In a saw's coolant tank, this part divides the floor at mid-length, so that magnet swarf which slips past the separator settles before it reaches the pump. The tank is 1,516 mm long and 376 mm wide inside, with 2 mm inside radii along the floor and a lid 328 mm above it, and holds 150 litres of 5% emulsion; 100 l/min falls in 360 mm left of the middle and is drawn off 600 mm right of it, 62 mm above the floor. Both halves must empty through one drain in the left end wall, centred across the width and 25 mm above the floor, and one half may be filled before the other; the saw is built 40 times a year.

Swarf sinks, so the barrier belongs at the floor and the coolant should cross above it. The baffle is a plate 376 mm wide and 198 mm high that fills the tank's width.

At 150 litres the coolant stands 150 / (1.516 x 0.376) = 263 mm deep, 65 mm over the top edge. About 37 litres can therefore be out in the circuit before the level drops to that edge. Beyond that the left half stays brimful and still spills over, while the pump's half sinks.

A notch of 50 x 20 mm at the floor, in line with the drain, lets the pump's half empty. It is small on purpose: 1,000 mm² against 24,400 mm² over the top, so only about 4% of the flow takes the dirty way when the tank is full. With the pump's half 100 mm below the edge, the notch passes 0.6 x 0.001 x √(2 x 9.81 x 0.1) = 0.00084 m³/s, or 50 l/min: half the flow. The tank should therefore be kept topped up.

With one side filled to the edge, the push is 9,810 x 0.198² / 2 x 0.376 = 72 N, which 2 mm sheet welded into the tank carries easily. It is laser cut from 304, as the tank is, with 2 mm corners to suit the floor's bends, and passivated after welding.

The part in OpenSCAD (millimetres):

```openscad
// Tank baffle, in its place in the saw. The origin lies on the workshop floor, under the middle of the saw's front:
// x runs to the right along the tank, from its mid-length, y to the back and z up. The tank's floor is at z = 127.

$fn = 96;

SHEET = 2;
TANK_FRONT = 2540;
TANK_BACK = 2920;
TANK_LOW = 125;
TANK_DRAIN = [2730, 152];
BAFFLE_NOTCH = [50, 20];

// Rectangle from corner low to corner high, with rounded corners.
module rect(low, high, radius) {
    offset(r = radius)
        offset(delta = -radius)
            translate(low)
                square(high - low);
}

module baffle() {
    // Profile in (y, z), centred on x = 0
    rotate([90, 0, 90])
        linear_extrude(height = SHEET, center = true)
            difference() {
                rect([TANK_FRONT + SHEET, TANK_LOW + SHEET], [TANK_BACK - SHEET, TANK_LOW + 200], SHEET);

                // the pump's half drains through it
                translate([TANK_DRAIN[0] - BAFFLE_NOTCH[0] / 2, TANK_LOW])
                    square([BAFFLE_NOTCH[0], SHEET + BAFFLE_NOTCH[1]]);
            }
}

baffle();
```
